- The lift carriage of a mobile robot has two upright side plates. This piece ties them together and sets their distance.
- Datum: the middle between the plates; x across, z up from the upper and lower screws' mid-height.
- Side plates: inner faces at x ±248, 10 thick, each with two M8 clearance holes at z ±32.
- On its back: a motor drive, M4 screws at x −158 and −22, z ±33, and a junction box, M4 at x 122 and 218, z 0.
- Beneath: a glued safety edge, 15 wide and 430 long.
- Storage trays end 38 ahead of the screws' plane, and the carriage rises past them. A 25 finger gap must remain.
- Load: 107 kg hangs on two belts, one at each side plate. If one breaks, half the weight, 525 N, crosses this piece.
- 200 a year.

With one belt gone, 525 N crosses a span of 496, and each end joint sees 525 × 248 mm = 130 N m. The two M8 screws, 64 apart, share that as 2.0 kN each, well inside their preload.

A plain bar does the job: 6061-T6, 20 thick and 100 high. The stress is only 4 MPa, so other things set the section. The height carries the drive's screws, which are 66 apart. The thickness leaves metal round the M8 threads in the ends, gives the safety edge a seat wider than itself, and keeps 28 from the trays.

The length matters most, since it sets how the carriage fits between its rails. The bar is therefore laser-cut long, and its ends are milled square and to length before they are tapped in a jig.

CAD program (OpenSCAD, mm):

```openscad
/*
Carriage beam. Its ends are milled square.

Drawn flat: x as in the brief; y is the height over the floor with the carriage parked, so that the brief's z = 0 lies at y = 272;
z runs through the thickness, from the back face at 0 to the face toward the trays at 20.
*/

$fn = 96;
eps = 0.01;

COLUMN_X = 288;
RAIL_SEAT = 1;
RAIL_X = COLUMN_X + RAIL_SEAT;
SHIM_T = 1;  // shims between the side plates and the rails' guide blocks are picked at assembly, 0.5 to 1.5, to suit the gap between the two columns that carry the rails
RAIL_20_HEIGHT = 30;
ARM_T = 10;
ARM_OUT = RAIL_X - RAIL_20_HEIGHT - SHIM_T;
ARM_X = ARM_OUT - ARM_T;
BEAM_T = 20;
BEAM_Z = [222, 322];
BEAM_SCREW_Z = [240, 304];
DRIVE = [120, 90];
JUNCTION = [80, 50];
EAR = 8;
PITCH_M8 = 1.25;
CORE_M8 = 6.8;
SIDES = [1, -1];

TURN_DRIVE_AT = [-90, (BEAM_Z[0] + BEAM_Z[1]) / 2];
JUNCTION_AT = [170, (BEAM_Z[0] + BEAM_Z[1]) / 2];

// Blind thread down from z = 0: the tap drill goes three pitches deeper and ends in its point.
module tapped(m, pitch, core, depth) {
    r = core / 2;
    floor_z = depth + 3 * pitch;
    rotate_extrude()
        polygon([
            [0, eps], [0, -floor_z - 0.6 * r], [r, -floor_z],
            [r, -depth], [m / 2, -depth], [m / 2, eps]
        ]);
}

// The screws of a boxed unit: its ears stand out along x.
module ears(size, at = [0, 0], d = 4) {
    for (s = SIDES, y = size[1] >= 80 ? [-size[1] / 2 + 12, size[1] / 2 - 12] : [0])
        translate([at[0] + s * (size[0] / 2 + EAR), at[1] + y])
            circle(d = d);
}

difference() {
    linear_extrude(BEAM_T)
        difference() {
            translate([-ARM_X, BEAM_Z[0]])
                square([2 * ARM_X, BEAM_Z[1] - BEAM_Z[0]]);
            ears(DRIVE, TURN_DRIVE_AT);
            ears(JUNCTION, JUNCTION_AT);
        }
    for (s = SIDES, z = BEAM_SCREW_Z)
        translate([s * ARM_X, z, BEAM_T / 2])
            rotate([0, s * 90, 0])
                tapped(8, PITCH_M8, CORE_M8, 18);
}
```
